Design the back half of a hand-held dispenser's handle; 20,000 a year. It hangs on the index finger and carries the mechanism. Datum: handle foot on the tip's axis; y runs backward.

- Front shell: joint at y −9, handle 186 high, 36 wide at the foot, 30 at the head. Six 2.2 mm screws from behind, at x ±10, z 50 and 86, and x ±8.5, z 176.5.
- Tip: 24 mm flange, entering from below to z 10.
- Hook pins: 2 mm, x ±10.9, z 28, ending at y 8.7.
- Carriage: 10.4 wide, top at z 53.5, rising 51.5 to a stop.
- Thumb slide: back face y −1.3, runners x 7.3 to 9.8, z 103 to 140, travelling 10 down. Its 5 mm return spring stands at y 1.5, z 106.5.
- Wheel bush: 8 mm, z 156.5, x 0.35.
- Chart lens: 26.4 wide, z 134 to 183, seated at y 2.8.
- Setting wheel: 33 mm, 4 thick, centred at y −9, z 156.5. A sprung 3.5 mm ball clicks on its back at z 170.
- Tooth cover, behind the wheel: 10 wide, back face y −5.1. Its 3.4 mm spring stands at y −2.9, z 139.5 to 150.
- Locking lever, in the carriage: its heel reaches back to y 6.1.
- Flange hooks, on the hook pins: 11 wide, with 3.6 mm springs at z 38, x 6.7 to 12.
- Abutment, a sprung plate on the tip's flange: 23.4 mm round, with four legs at the corners of 23.6 × 18, top at z 12. Its springs end at z 22.5.
- Eject key: 2.4 mm trunnions at y −13.1, z 28.2; swings back 8.5°.

The finger rest takes 20 N. Wiped with ethanol.

The inside needs dozens of rails, seats and stops, so I mould it in PC-ABS with 1.8 mm walls. Ribs and posts all run along y with 0.6° of draft, and the mechanism is laid in from the front. The carriage slides between ribs 11 mm apart, and a pair of ribs at z 105 stops it.

The finger rest reaches to y 42. It is cored from inside as far as y 15.5 to avoid a thick lump, and blended into the back with a 5 mm radius. With 20 N at its very end, the thin section at y 21 sees 20 × 21 = 420 N·mm. Its height is 4.2 mm and its width 28.4 mm, so the stress is about 7 MPa, which is low for PC-ABS. Side cores form the rest, and another from below forms the tip's mouth, about 24.6 mm across with a chamfer to lead the flange in.

The back is flat behind the chart, with two slots for the lens's snap arms.

The model, in build123d:

```python
"""Rear shell."""

from functools import cache
from math import cos, radians, sin, tan
from build123d import *

DRAFT = 0.6
PLAY = 0.25
CLOSE = 0.1
LENGTH, WALL, FACE, SEAM, FACE_FULL, LEAN, CAP_R, EDGE_R = 186, 1.8, -16.5, -9, 2.5, 1.5, 58, 1.2
CASE = [(-2, 18.2, 14.6, 3.3), (10, 18, 14.5, 3.3), (22, 17.6, 14.2, 3.3), (34, 16.9, 13.9, 3.3), (46, 16.1, 13.7, 3.3), (58, 15.6, 13.6, 3.3),
        (70, 15.3, 13.6, 3.3), (82, 15.1, 13.5, 3.3), (92, 15, 12.9, 3.3), (101, 15, 10.8, 3.3), (109, 15, 8, 3.3), (117, 15, 6.8, 3.3),
        (125, 15, 7.4, 3.6), (134, 15, 7.2, 4.2), (144, 15, 6.3, 4.8), (158, 15, 6, 5), (172, 15, 6, 5), (188, 15, 6, 5)]
FOOT = 2.3
SEAM_R = 4
MOUTH_D = 24.6
SCREWS = [(10, 50), (10, 86), (8.5, 176.5)]
SCREW_Y = 0.7
BOSS_Y = -1
BOSS_D = 4.4
REST = [(-2, 13, 115, 141), (3, 13.3, 118, 137.5), (9, 13.5, 122, 133), (15, 13.9, 124.8, 130.4), (21, 14.2, 125.2, 129.4), (26.5, 14.4, 123.6, 127.9),
        (31, 14.2, 120.9, 125.5), (35, 13.3, 117.8, 122.8), (38.2, 11.3, 115.3, 120.2), (40.4, 8.3, 114.2, 117.9), (41.6, 4.8, 114.3, 116.4), (42, 1.8, 114.8, 115.6)]
REST_CORE, REST_BLEND = [(-3, 11, 116.6, 133), (3, 10.8, 120.3, 132.6), (9, 10.6, 124, 130.6), (15.5, 10, 126.9, 128.2)], 5
HOLDER = (13.2, 183, 134, 13.2, 2.5)
CHART = (11.8, 181.5, 140.8, 6.5, 1.2)
CHART_Y = 2.8
CATCH_Y = -2.5
WHEEL_Z = 156.5
WHEEL_T = 4
OPENING_R = 17.8
DETENT_R = 13.5
BALL_D = 3.5
BUSH_D = 8
BUSH_NOSE_D = 6.3
BUSH_SEAT = -3.8
THROW = 0.35
BUSH_PRESS = 0.1
TEETH_W = 5.6
RACK_BACK = -11.4
DOSE_TRAVEL = 10
SHELF = (105, 106.5)
WEB_BACK = -1.3
RUNNER_Z = (103, 140)
RUNNER_PLAY = 0.15
PAWL_Y = -7.5
PIN_D = 2
COVER_W = 10
PLATE = (-6.4, -5.1)
RETURN_TOP = 129
BIAS_Y = -2.9
BIAS_Z = (139.5, 150)
HEEL_Y = 6.1
HEEL_Z = (13.6, 16)
GUIDE, RAIL = (5.5, 6.7), (4.15, 5.4)
HOOK_X = 10.9
HOOK_Z = 28
HOOK_W = 11
TAIL_X = (12, 13.5)
TAIL_Z = 38
TAIL_W = 5
HOOK_PIN = (-9.3, 8.7)
ABUTMENT = (23.6, 18)
ABUTMENT_T = 2
ABUTMENT_RISE = 0.2
PUSH_SEAT = 22.5
KEY_Y = -13.1
KEY_PIVOT = 28.2
KEY_SWING = 8.5
TRUNNION_D = 2.4
YOKE_Z = (12.8, 15.4)
YOKE_BACK = -9.6
FLANGE_Z = (6, 10)


def swung(point, about, angle):
    """A (y, z) point, turned about another so that what lies above that one comes forward."""
    return tuple(Vector(about) + (Vector(point) - Vector(about)).rotate(Axis.Z, angle))[:2]


SLOPE = tan(radians(DRAFT))
WHEEL_BACK = SEAM + WHEEL_T / 2
HEAD_BACK = CHART_Y - WALL
SEAT_TOP = FLANGE_Z[1] + ABUTMENT_T
REAR_RAIL = HEEL_Y + CLOSE


def level(y):
    """The plane at y, with x across and z up; it looks toward the front."""
    return Plane.XZ.offset(-y)


def rib(x0, x1, z0, z1, top, root):
    """A drafted bar along y, of that size at y = top. Subtracted, it is a pocket with its floor there."""
    face = level(top) * Pos((x0 + x1) / 2, (z0 + z1) / 2) * Face.make_rect(x1 - x0, z1 - z0)
    return Solid.extrude_taper(face, (0, root - top, 0), -DRAFT)


def post(x, z, d, top, root):
    """The same, but round."""
    return Solid.make_cone(d / 2, d / 2 + abs(root - top) * SLOPE, abs(root - top), Plane((x, top, z), z_dir=(0, root - top, 0)))


def lead_in(x, z, d, y, way):
    """The chamfered mouth, at y, of a hole that runs that way."""
    return Solid.make_cone(d / 2 + 0.5, d / 2 - 0.1, 0.6, Plane((x, y, z), z_dir=(0, way, 0)))


def pair(*shapes):
    return [copy for shape in shapes for copy in (shape, shape.mirror(Plane.YZ))]


def oval(turn, full):
    """A point of a unit superellipse: 2 is a circle, 5 nearly a square."""
    c, s = cos(radians(turn)), sin(radians(turn))
    r = (abs(c) ** full + abs(s) ** full) ** (-1 / full)
    return r * c, r * s


def loop(points):
    return Wire([Edge.make_spline(points, periodic=True, parameters=list(range(len(points) + 1)))])


def sculpt(rows, below, above):
    """A smooth body along y through oval rows, with the fullness of its lower and upper halves."""
    unit = [oval(turn, above if 0 < turn < 180 else below) for turn in range(-90, 270, 15)]
    return Solid.make_loft([loop([(half * u, y, (low + high + (high - low) * v) / 2) for u, v in unit]) for y, half, low, high in rows])


def shield(half, top, bottom, drop, corner, grow=0.0):
    """The outline of the chart's holder, which is the lens."""
    half, top, bottom, drop = half + grow, top + grow, bottom - grow, drop + grow
    with BuildSketch() as outline:
        with BuildLine():
            crown = RadiusArc((-half, top - half ** 2 / CAP_R / 2), (half, top - half ** 2 / CAP_R / 2), CAP_R)
            chin = ThreePointArc((-half, bottom + drop), (0, bottom), (half, bottom + drop))
            Line(crown @ 0, chin @ 0)
            Line(crown @ 1, chin @ 1)
        make_face()
        fillet(outline.vertices().group_by(Axis.Y)[-1] if drop == half else outline.vertices(), corner + grow)
    return outline.face()


def shield_prism(sizes, y0, y1, grow=0.0, taper=0.0):
    face = level(y0) * shield(*sizes, grow=grow)
    return Solid.extrude_taper(face, (0, y1 - y0, 0), taper) if taper else Solid.extrude(face, (0, y1 - y0, 0))


def floor_z(y):
    """The drafted top of the foot ring."""
    return FOOT + (y - FACE) * SLOPE


@cache
def case(inset=0.0):
    """The handle's outer body, or what lies that far inside it."""
    sections = []
    for z, half, back, full in CASE:
        halves = []
        for depth, n in ((FACE + inset - SEAM, FACE_FULL), (back - inset - SEAM, full)):
            lean = abs(depth) * tan(radians(LEAN))
            points = [(u * (half - inset - lean * v), SEAM + depth * v, z) for u, v in (oval(turn, n) for turn in range(0, 181, 10))]
            halves.append(Edge.make_spline(points, parameters=list(range(len(points)))))
        sections.append(Wire(halves))
    with BuildPart() as above_cap:
        with Locations((0, 0, LENGTH)):
            Box(60, 60, 40)
        with Locations((0, SEAM, LENGTH - CAP_R)):
            Sphere(CAP_R - inset, rotation=(90, 0, -90), mode=Mode.SUBTRACT)
    with BuildPart() as body:
        add(Solid.make_loft(sections))
        add(above_cap.part, mode=Mode.SUBTRACT)
        if inset > 0:
            split(bisect_by=Plane((0, FACE, FOOT - WALL + inset), z_dir=(0, -SLOPE, 1)))
        else:
            split(bisect_by=Plane.XY)
    return body.part


@cache
def front_zone():
    """All that lies in front of the seam, which runs down the sides and turns forward over the foot ring."""
    with BuildPart() as zone:
        with BuildSketch(Plane.YZ) as side:
            Polygon((SEAM, floor_z(SEAM)), (SEAM, 250), (-80, 250), (-80, floor_z(-80)), align=None)
            fillet(side.vertices().group_by(Axis.X)[-1].sort_by(Axis.Y)[0], SEAM_R)
        extrude(amount=60, both=True)
    return zone.part


def half_case(mode):
    """The solid front (INTERSECT) or rear (SUBTRACT) of the handle, with its ends rounded."""
    with BuildPart() as half:
        add(case())
        fillet(half.faces().sort_by(Axis.Z)[0].edges(), EDGE_R)
        add(front_zone(), mode=mode)
        fillet(half.faces().filter_by(GeomType.SPHERE).edges().sort_by(SortBy.LENGTH)[-1], EDGE_R)
    return half.part


@cache
def rear_room(inset):
    """The inside of the rear shell: flat behind the chart, and cored into the finger rest."""
    grow = (WALL - inset) / 2
    with BuildPart() as room:
        add(case(inset))
        add(sculpt([(y, half + grow, z0 - grow, z1 + grow) for y, half, z0, z1 in REST_CORE], 3, 3))
        add(shield_prism(HOLDER, CHART_Y - inset, 20, grow=inset + 0.1, taper=-1), mode=Mode.SUBTRACT)
    return room.part


def wheel_opening():
    """The V-edged room round the wheel, which breaks through both sides as a pointed oval."""
    with BuildPart() as room:
        with BuildSketch(Plane((0, SEAM, WHEEL_Z), x_dir=(0, 0, 1), z_dir=(1, 0, 0))):
            Polygon((12.5, -3.1), (OPENING_R - 3, -3), (OPENING_R, -0.3), (OPENING_R, 0.3), (OPENING_R - 3, 3), (12.5, 3.1), align=None)
        revolve(axis=Axis((0, 0, WHEEL_Z), (0, 1, 0)))
        add(rib(-11, 11, 130, 180, -15, 0), mode=Mode.SUBTRACT)
    return room.part


def latch_holes():
    """Where the chart holder's snap arms enter the rear shell."""
    return [rib(-2.3, 2.3, z0, z1, CATCH_Y, 10) for z0, z1 in ((HOLDER[2] - 0.15, CHART[2] - 0.2), (HOLDER[1] - 2.2, HOLDER[1] + 0.15))]


def bush_seat():
    return post(THROW, WHEEL_Z, BUSH_D - BUSH_PRESS, BUSH_SEAT, 5)


def mouth():
    """The tip's way in, which ends at the abutment's stop."""
    return Solid.make_cone(MOUTH_D / 2 + 0.05, MOUTH_D / 2 - 0.1, SEAT_TOP + ABUTMENT_RISE + 1, Plane.XY.offset(-1))


@cache
def make_rear_shell():
    root, guide_top, tail_front, inner = 18, WEB_BACK + RUNNER_PLAY, -TAIL_W / 2, GUIDE[0] + 0.2
    key_stop = swung((YOKE_BACK, YOKE_Z[0]), (KEY_Y, KEY_PIVOT), KEY_SWING)[0]
    with BuildPart() as ribs:
        add(pair(rib(*GUIDE, SEAT_TOP, SHELF[0] + 0.5, guide_top, root),  # guide the carriage; its brake rubs here
                 rib(RAIL[0], inner, HEEL_Z[1] + PLAY, SHELF[0] + 0.5, REAR_RAIL, root),  # bear the carriage and the lever's heel, and keep the lever's pin in
                 *[rib(inner, 18, z - 2.4, z + 2.4, guide_top + 0.4, root) for _, z in SCREWS[:2]],
                 rib(8.3, 9.55, RUNNER_Z[0] - DOSE_TRAVEL - 1, RUNNER_Z[1] + 1, guide_top, root),  # bear the dosing slide
                 rib(inner, 8.8, SHELF[0] + 0.15, SHELF[1] - 0.25, guide_top + 0.4, root),
                 rib(2.7, 3.95, SHELF[1] - 0.5, RETURN_TOP, guide_top, root),  # channel of the return spring
                 rib(TEETH_W / 2 + 0.1, 6.9, SHELF[0], SHELF[1] - 0.1, RACK_BACK + PLAY, root),  # upper stop of the carriage; keeps the rack by its lands
                 rib(GUIDE[0] + 0.1, GUIDE[1] + 0.12, SEAT_TOP + 0.1, KEY_PIVOT, key_stop, root),  # stop of the key; its foot stops the abutment from front to back
                 rib(inner, GUIDE[1] + 0.3, KEY_PIVOT - 2.7, KEY_PIVOT + 2.7, KEY_Y - 0.6, root),  # cradle of the key
                 rib(inner, 10.3, PUSH_SEAT, PUSH_SEAT + 1.8, -2, root),  # seat of the abutment's spring
                 rib(inner, GUIDE[1], TAIL_Z - 3, TAIL_Z + 3, tail_front, root),  # seat of the hook's spring
                 *[rib(inner + 0.1, 9, TAIL_Z + z - 0.6, TAIL_Z + z + 0.6, tail_front + 0.3, root) for z in (-2.65, 2.65)],
                 rib(TAIL_X[1] + 0.02, 18, TAIL_Z - 0.6, TAIL_Z + 0.6, tail_front, root),  # the hook's tail rests here
                 post(HOOK_X, HOOK_Z, BOSS_D, HOOK_W / 2 + CLOSE, root),  # takes the hook's pin
                 rib(ABUTMENT[0] / 2 + PLAY, 18, 7, 8.2, HOOK_W / 2 + 0.7, root),  # guide the abutment
                 rib(8.6, 13, 6.85, 8.35, ABUTMENT[1] / 2 + PLAY, root),
                 rib(1.95, 3.15, CHART[2] + 0.1, WHEEL_Z - 2, PLATE[1] + CLOSE, root),  # bear the tooth cover, and hold its spring
                 rib(COVER_W / 2 + PLAY, 6.5, 140, WHEEL_Z - 4.5, WHEEL_BACK + 0.3, root),  # guide it
                 *[post(x, z, BOSS_D + 2.4, BOSS_Y - 1, root) for x, z in SCREWS]))
        add(rib(-4, 4, SHELF[0] + 0.05, SHELF[1] - 0.05, PAWL_Y + 1, root))  # seat of the return spring
        add([rib(-2.5, 2.5, BIAS_Z[1] + 0.02, BIAS_Z[1] + 2, PLATE[1] + 0.3, root), rib(-0.6, 0.6, BIAS_Z[0] + 2.5, BIAS_Z[1] + 1, BIAS_Y + 1.95, root)])  # and of the cover's
        add([post(THROW, WHEEL_Z, BUSH_D + 2.6, PLATE[1] + 0.4, root), post(0, WHEEL_Z + DETENT_R, BALL_D + 2.3, WHEEL_BACK + 0.2, root)])
        add(rib(-8, 8, KEY_PIVOT - TRUNNION_D / 2 - CLOSE, KEY_PIVOT + TRUNNION_D / 2 + CLOSE, KEY_Y + TRUNNION_D / 2 + CLOSE, FACE), mode=Mode.SUBTRACT)
        add([rib(-2.5, 2.5, HOLDER[2] - 1.3, HOLDER[2] - 0.1, CATCH_Y, root), rib(-2.5, 2.5, HOLDER[1] + 0.1, LENGTH, CATCH_Y, root)])
        add(rear_room(WALL / 2), mode=Mode.INTERSECT)
    with BuildPart() as shell:
        parts = half_case(Mode.SUBTRACT), sculpt(REST, 2.8, 3)
        add(parts)
        fillet(new_edges(*parts, combined=shell.part), REST_BLEND)
        add(rear_room(WALL), mode=Mode.SUBTRACT)
        add(wheel_opening(), mode=Mode.SUBTRACT)
        add(rib(WALL - CASE[0][1], CASE[0][1] - WALL, floor_z(SEAM) + 0.02, FOOT + 2 * SEAM_R, SEAM + 0.5, -20), mode=Mode.SUBTRACT)  # frees the core at the seam's bend
        add(ribs.part)
        add(shield_prism(HOLDER, CHART_Y, 10, grow=0.1, taper=-1), mode=Mode.SUBTRACT)
        add(latch_holes(), mode=Mode.SUBTRACT)
        add([bush_seat(), post(THROW, WHEEL_Z, BUSH_NOSE_D + 2 * THROW + 0.15, BUSH_SEAT + 0.1, -6), post(0, WHEEL_Z + DETENT_R, BALL_D + 0.15, HEAD_BACK, -8)], mode=Mode.SUBTRACT)
        add(pair(*[post(x, z, 4.6, SCREW_Y, root) for x, z in SCREWS]), mode=Mode.SUBTRACT)
        add(pair(*[hole for x, z in SCREWS for hole in (post(x, z, BOSS_D + 0.15, BOSS_Y, -3), lead_in(x, z, BOSS_D, BOSS_Y - 1, 1), post(x, z, 2.4, -2, 2))]), mode=Mode.SUBTRACT)
        add([*pair(post(HOOK_X, HOOK_Z, PIN_D + 0.02, HOOK_PIN[1], 0)), mouth()], mode=Mode.SUBTRACT)
        Cone(MOUTH_D / 2 + 0.6, MOUTH_D / 2, 0.6, align=(Align.CENTER, Align.CENTER, Align.MIN), mode=Mode.SUBTRACT)
    return shell.part


result = make_rear_shell()
```
